A delivery robot's slotted shelf rails stand off from the mast uprights on M5 screws. One of these parts on each screw sets the distance.
- Clear length between the rail's front wall, from behind, and the head of the threaded insert in the upright: 69 mm.
- The insert's head is 10 mm across. The hole in the rail is 5.5 mm.
- The screw runs through the part and clamps it with up to 5 kN.
- Inside the rail there are 26 mm between the side walls, but the shelves' hooks reach in through the slots beside the screws. Their near face is 5.5 mm from the screw's axis.
- At each rail's top screw the part also runs through an 11 mm hole in a plastic block.
- It is threaded on the screw before the rail is offered up.
- Eight per robot, so 800 a year.

This is a plain tube in compression, so the only choices are section and material. An outside diameter of 10 mm matches the insert's head, so the force goes straight into it. Centred on the screw, the tube also clears the hooks and the block's hole by 0.5 mm. A 6 mm bore slides over an M5 screw with 0.5 mm to spare all round.

That leaves a 2 mm wall and 50 mm2 of metal, and 5 kN makes 100 MPa. 6061-T6 carries that well below its yield and weighs a third of steel.

At 800 a year, sawing from stock tube to 69 mm and tumbling off the burrs is all it takes. The length matters most, because unequal pieces would bow the rail, so all are cut against one stop.

The part in FreeCAD (millimetres):

```python
"""Rail spacer."""

import FreeCAD as App
import Part
from FreeCAD import Vector

UPRIGHT_D = 60
UPRIGHT_Y = 324
UPRIGHT_FRONT = UPRIGHT_Y - UPRIGHT_D / 2
RAIL_Y = 222
RAIL_T = 2
SPACER_D = 10
SPACER_WALL = 2
RIVNUT_HEAD_T = 1
SPACER_L = UPRIGHT_FRONT - RIVNUT_HEAD_T - RAIL_Y - RAIL_T
outside = SPACER_D
inside = SPACER_D - 2 * SPACER_WALL
height = SPACER_L

ring = Part.makeCylinder(outside / 2, height).cut(Part.makeCylinder(inside / 2, height))

result = ring
Part.show(result)
```
